Each rotor of a 17 g indoor quadcopter needs protection on its outer side, so that a wall meets this part before the blades. There are four per aircraft, 400,000 a year.

Take the motor axis and the shoulder round it as datum. A round collar, 7.8 mm across and 2.9 mm high, stands on the shoulder. Its top has a 4.4 mm hole and, toward the aircraft's middle, a slot 1.4 mm wide and 0.9 mm deep. On the same side a window 28° wide opens the collar's foot up to 1 mm.

The propeller is 30 mm across with a 3 mm hub. Its blades sweep from 4.1 mm up, and the tips run at 4.9 mm. Stay within 24 mm of the axis sideways and 12 mm above the shoulder. Owners fit and remove it by hand, with at most 40 N. Our moulds have no slides, and walls much under 0.5 mm do not fill.

Bumps and repeated snapping call for a tough plastic that gives, so I choose PA6, injection moulded.

A cap with a 7.77 mm bore grips the collar by 0.03 mm. Its wall is about 0.5 mm, so it fills. A 1.2 mm tooth in the slot sets the direction, and a 0.2 mm barb catches in the window. The barb's back lies at 35° to the pull, so it strips from the mould and lets go by hand, at an estimated 20 N. A small chamfer at the foot takes a fingernail.

Three spokes run out below the blades, then climb to a hoop at 6.8 mm, above the tips. The hoop spans 144° and lies 18.8 mm from the axis at its middle, 3.8 mm beyond the tips. The middle spoke is 0.3 mm deeper, because it takes a bump on the corner. All bars are oval and part along their middle. They are thin, so a hard knock can still bend the hoop into the blade.

The model, in CadQuery:

```python
"""Guard."""

from math import cos, hypot, pi, radians, sin, sqrt, tan
import cadquery as cq

SHOULDER_Z = 17.7
COLLAR_D, COLLAR_Z = 7.8, 20.6  # the guard's seat, a full wall round the motor
LIP_T, LIP_HOLE_D = 0.9, 4.4  # the motor's stop
KEY_W = 1.4  # a gap in the lip clocks the guard
CAP_D = 8.8
CAP_T, CAP_HOLE_D = 0.6, 4.3
CAP_GRIP, CAP_NAIL_GAP = 0.03, 0.2
BARB, BARB_Z, BARB_SPAN, BARB_BACK = 0.2, 0.6, 20, 55  # its back lies 35 degrees to the pull: it strips from the mould, and fingers draw the guard off with about 20 N
CAP_H = COLLAR_Z - SHOULDER_Z + CAP_T
HOOP_R, HOOP_CENTRE = 20.8, cq.Vector(-2, 0)  # the hoop is flatter than the propeller's circle
HOOP_Z, HOOP_SPAN, HOOP_CORNER = 6.8, 144, 2.4
BAR_W, HOOP_H, SPOKE_H, SPOKE_ROOT_H, SPOKE_FLARE = 1.1, 1.3, 1.1, 1.5, 2
MIDDLE_SPOKE_DEEPER = 0.3  # it takes a bump on the corner
SPOKE_ROOT_Z, KNEE_R, KNEE_Z, KNEE_BLEND = 1.1, 17.5, 1.8, 1.8
PLAY = 0.1


def slope(angle):
    return tan(radians(angle))


def turned(*corners, span=360):
    """A solid of revolution about Z through (r, z); a sector is centred on +x."""
    body = cq.Workplane("XZ").polyline(corners).close().revolve(span, (0, 0, 0), (0, 1, 0))
    return body.rotate((0, 0, 0), (0, 0, 1), -span / 2) if span < 360 else body


def spoke_z(r):
    """The height of a guard's middle surface at r from the hoop's centre: almost level out to a knee, then up to the hoop."""
    inner = (KNEE_Z - SPOKE_ROOT_Z) / (KNEE_R - CAP_D / 2)
    outer = (HOOP_Z - KNEE_Z) / (HOOP_R - KNEE_R)
    past = r - KNEE_R
    rise = max(past, 0) if abs(past) >= KNEE_BLEND else (past + KNEE_BLEND) ** 2 / (4 * KNEE_BLEND)
    return KNEE_Z + inner * past + (outer - inner) * rise


def oval(middle, wide, high):
    """An ellipse through middle +- wide and middle +- high, as two halves that meet at top and bottom."""
    turns = [radians(a) for a in range(0, 181, 30)]
    halves = [
        cq.Edge.makeSpline(
            [middle + wide * (way * sin(t)) + high * cos(t) for t in turns],
            tangents=[wide * way, wide * -way],
            parameters=turns,
            scale=False,
        )
        for way in (1, -1)
    ]
    return cq.Wire.assembleEdges(halves)


def bar_section(place, heading, width, height):
    """An oval across a guard's bar, whose widest points lie on the middle surface."""
    across = cq.Vector(-heading.y, heading.x, 0).normalized() * (width / 2)
    ahead_step = heading.normalized() * PLAY
    low, high = ((place + across * way - HOOP_CENTRE).Length for way in (-1, 1))
    low, high = spoke_z(low), spoke_z(high)
    behind, ahead = (spoke_z((place + ahead_step * way - HOOP_CENTRE).Length) for way in (-1, 1))
    climb = hypot(1, (ahead - behind) / (2 * PLAY))  # a bar that climbs keeps its depth square to its run
    return oval(
        place + cq.Vector(0, 0, (low + high) / 2),
        across + cq.Vector(0, 0, (high - low) / 2),
        cq.Vector(0, 0, climb * height / 2),
    )


def risen(place):
    return max(((place - HOOP_CENTRE).Length - KNEE_R) / (HOOP_R - KNEE_R), 0)


def spoke_h(place):
    reach = KNEE_R + HOOP_CENTRE.x
    return SPOKE_H + (SPOKE_ROOT_H - SPOKE_H) * max((reach - place.Length) / (reach - root), 0)


root = CAP_D / 2 - 0.4

# the side spokes run straight out, and a rounded corner leads each into the hoop
half = radians(HOOP_SPAN / 2)
side, inward = cq.Vector(cos(half), sin(half), 0), cq.Vector(sin(half), -cos(half), 0)
spoke_end = side * (
    HOOP_CENTRE.dot(side) + sqrt((HOOP_R - HOOP_CORNER) ** 2 - (HOOP_CORNER - HOOP_CENTRE.dot(inward)) ** 2)
)
corner = spoke_end + inward * HOOP_CORNER
hoop_end = HOOP_CENTRE + (corner - HOOP_CENTRE) * (HOOP_R / (HOOP_R - HOOP_CORNER))
loop = (
    cq.Workplane("XY")
    .moveTo(root * side.x, -root * side.y)
    .lineTo(spoke_end.x, -spoke_end.y)
    .tangentArcPoint((hoop_end.x, -hoop_end.y), relative=False)
    .tangentArcPoint((hoop_end.x, hoop_end.y), relative=False)
    .tangentArcPoint((spoke_end.x, spoke_end.y), relative=False)
    .lineTo(root * side.x, root * side.y)
    .wire()
    .val()
)

outer = [(loop.positionAt(k / 60), loop.tangentAt(k / 60)) for k in range(61)]
middle = [cq.Vector(root + (HOOP_R + HOOP_CENTRE.x - 0.1 - root) * k / 16, 0, 0) for k in range(17)]

hoop = cq.Solid.makeLoft(
    [bar_section(place, heading, BAR_W, spoke_h(place) + (HOOP_H - SPOKE_H) * risen(place)) for place, heading in outer]
)
middle_spoke = cq.Solid.makeLoft(
    [
        bar_section(
            place,
            cq.Vector(1, 0, 0),
            BAR_W + SPOKE_FLARE * risen(place) ** 4,
            (spoke_h(place) + MIDDLE_SPOKE_DEEPER) * (1 - 0.6 * risen(place) ** 2),
        )
        for place in middle
    ]
)
cap = turned(
    (0, 0),
    (CAP_D / 2 - CAP_NAIL_GAP, 0),
    (CAP_D / 2, CAP_NAIL_GAP),
    (CAP_D / 2, SPOKE_ROOT_Z + 1.1),
    (CAP_D / 2 - 0.05, CAP_H),
    (0, CAP_H),
).edges(">Z").fillet(0.5)

bore = (COLLAR_D - CAP_GRIP) / 2
seat = turned(
    (0, 0),
    (bore + 0.1, 0),
    (bore, 0.4),
    (bore, CAP_H - CAP_T),
    (CAP_HOLE_D / 2, CAP_H - CAP_T),
    (CAP_HOLE_D / 2, CAP_H),
    (0, CAP_H),
)
key = (
    cq.Workplane("XY", origin=(-(bore + LIP_HOLE_D / 2) / 2 - PLAY, 0, CAP_H - CAP_T))
    .rect(bore - LIP_HOLE_D / 2, KEY_W - 2 * PLAY)
    .extrude(-(LIP_T - 2 * PLAY))
)
barb = turned(
    (bore + 0.2, 0),
    (bore - BARB, BARB_Z),
    (bore - BARB, BARB_Z + PLAY),
    (bore + 0.2, BARB_Z + PLAY + (BARB + 0.2) * slope(BARB_BACK)),
    span=BARB_SPAN,
).rotate((0, 0, 0), (0, 0, 1), 180)

guard = (
    cq.Workplane(obj=hoop)
    .union(cq.Workplane(obj=middle_spoke))
    .union(cap)
    .cut(seat)
    .union(key)
    .union(barb)
)

result = guard
```
